A grinding machine of 1.5 t stands on six levelling feet. This part gives each foot its thread in the welded base.

- Foot: stud M24 × 3, upright, with a 12 mm locknut that tightens from below.
- Base: square steel tube 80 × 80 × 6, outside corner radius 12. Its lower wall has a 25 mm hole on the stud's axis, so the stud can rise into the tube.
- Room: 71 mm between the tube's underside and the foot's hexagon, locknut included.
- Load: while the machine is being levelled, two feet may carry nearly all of it, 7.4 kN each, pushing up.
- Clean room, dry; the base is painted as a whole.
- 240 a year.

The tube's wall is 6 mm thick, which is only two threads of M24, so the thread needs a block of its own. I place it under the tube: the foot then pushes it against the wall, and the weld only keeps it in place.

It is a piece of 50 × 15 flat bar in S235, sawn 80 mm long, drilled and tapped through. S235 welds to the tube without preparation. The tube's flat underside is 80 − 2 × 12 = 56 mm wide, so the 50 mm bar lies fully on it and leaves 3 mm on each side for the weld. The 80 mm runs along the tube.

Fifteen millimetres give five full threads. With at least 500 mm² in shear, 7.4 kN makes 15 MPa at most. The lower face stays plain for the locknut.

The part in OpenSCAD (millimetres):

```openscad
// Foot boss.

$fn = 96;

FOOT_THREAD = 24;
BASE_W = 80;
BOSS_T = 15;
PAD_W = 50;
eps = 0.01;

difference() {
    translate([-PAD_W / 2, -BASE_W / 2, 0])
        cube([PAD_W, BASE_W, BOSS_T]);
    translate([0, 0, -eps])
        cylinder(d = FOOT_THREAD, h = BOSS_T + 2 * eps);
}
```
